Your part lifts the moving set of a vacuum capacitor and also plugs the hole between vacuum and air.

Zero is the top of the bronze guide sleeve that it sits in. The sleeve has an 11.00 mm counterbore, 3 mm deep, above an 8 mm bore under vacuum. The joint is brazed at 860 °C.

Above, a turning bronze nut with an M6 x 1 thread, 11 mm long, draws the part up 16 mm. The nut's lower end is at 16.5 mm with the set down and 0.5 mm with it up. The part itself can't turn. An M3 x 6 screw with a 0.5 mm washer goes on its tip, and the washer's underside must lie at 27.5 mm.

The pull is 400 N in motion and up to 1 kN if the motor stalls at the top. The thread is greased. Yearly quantity: 2,000.

304 stainless is strong enough, runs well against bronze and stands the furnace; a free-cutting grade could foul the vacuum. It is turned in one piece.

The head fills the counterbore: 10.96 mm across and 3 mm thick, with 0.02 mm a side for filler. Its flat top lies flush with the sleeve.

The M6 thread runs from 2 mm to the tip at 27.5 mm and ends in a relief 4.6 mm across. That is the weakest section under full load: 1,000 N over 16.6 mm² is 60 MPa. With the set up, the relief takes 1.5 mm of the nut's length and 9.5 mm of thread still carries. At 400 N the flanks see about 4.5 MPa.

The tip is tapped M3, 6.5 mm deep in an 8 mm hole. The stop screw enters 5.5 mm and can't bottom.

The model, in CadQuery:

```python
"""Lead screw. Its head closes the sleeve; z = 0 is the head's upper face. relief: with the groove that the thread ends in."""

import cadquery as cq

BREAK = 0.3  # chamfer under the head, clears the 0.25 mm radius at the bottom of the counterbore
BRAZE_PLAY = 0.04
FLOOR_T = 3.5
PITCH = {2.5: 0.45, 3: 0.5, 4: 0.7, 6: 1}  # ISO coarse threads
TAP_ROOM = 3  # pitches of drilled hole under a blind thread
RING_H = 19.9
SEAT_H = 1.5
END_GAP = 1.5
STROKE = 16
SLEEVE_H = 34
SLEEVE_FLANGE_H = 2.9
SCREW_D, SCREW_HEAD_D, SCREW_HEAD_H = 6, 11, 3
RELIEF_D, RELIEF_W = 4.6, 2
BEARING_H = 9
POCKET_FLOOR_T = 2.5
NUT_JOURNAL_H = 11
NUT_THREAD_H = 11
SMALL_D = 3
STOP_THREAD_H = 6.5
MOVING_Z = FLOOR_T + END_GAP
PLATE_Z = MOVING_Z + RING_H - SEAT_H
SLEEVE_Z = PLATE_Z - SLEEVE_FLANGE_H
SCREW_Z = SLEEVE_Z + SLEEVE_H
HUB_Z = SCREW_Z + STROKE
BEARING_Z = HUB_Z + POCKET_FLOOR_T
NUT_Z = BEARING_Z + BEARING_H - NUT_JOURNAL_H
STOP_Z = NUT_Z + NUT_THREAD_H
SCREW_H = STOP_Z - SCREW_Z


def tapped_hole(piece, d, depth):
    """A blind thread with its drilled core, from the top face downward."""
    top = piece.faces(">Z").workplane()
    return top.cboreHole(d - PITCH[d], d, depth, depth + TAP_ROOM * PITCH[d])


relief = True

head_d = SCREW_HEAD_D - BRAZE_PLAY
screw = (
    cq.Workplane("XY")
    .circle(head_d / 2)
    .extrude(-SCREW_HEAD_H)
    .faces(">Z")
    .workplane()
    .circle((RELIEF_D if relief else SCREW_D) / 2)
    .extrude(RELIEF_W)
    .faces(">Z")
    .workplane()
    .circle(SCREW_D / 2)
    .extrude(SCREW_H - RELIEF_W)
)
screw = screw.faces(">Z").edges().chamfer((SCREW_D - RELIEF_D) / 2)
screw = screw.faces("<Z").edges().chamfer(BREAK)

result = tapped_hole(screw, SMALL_D, STOP_THREAD_H)
```
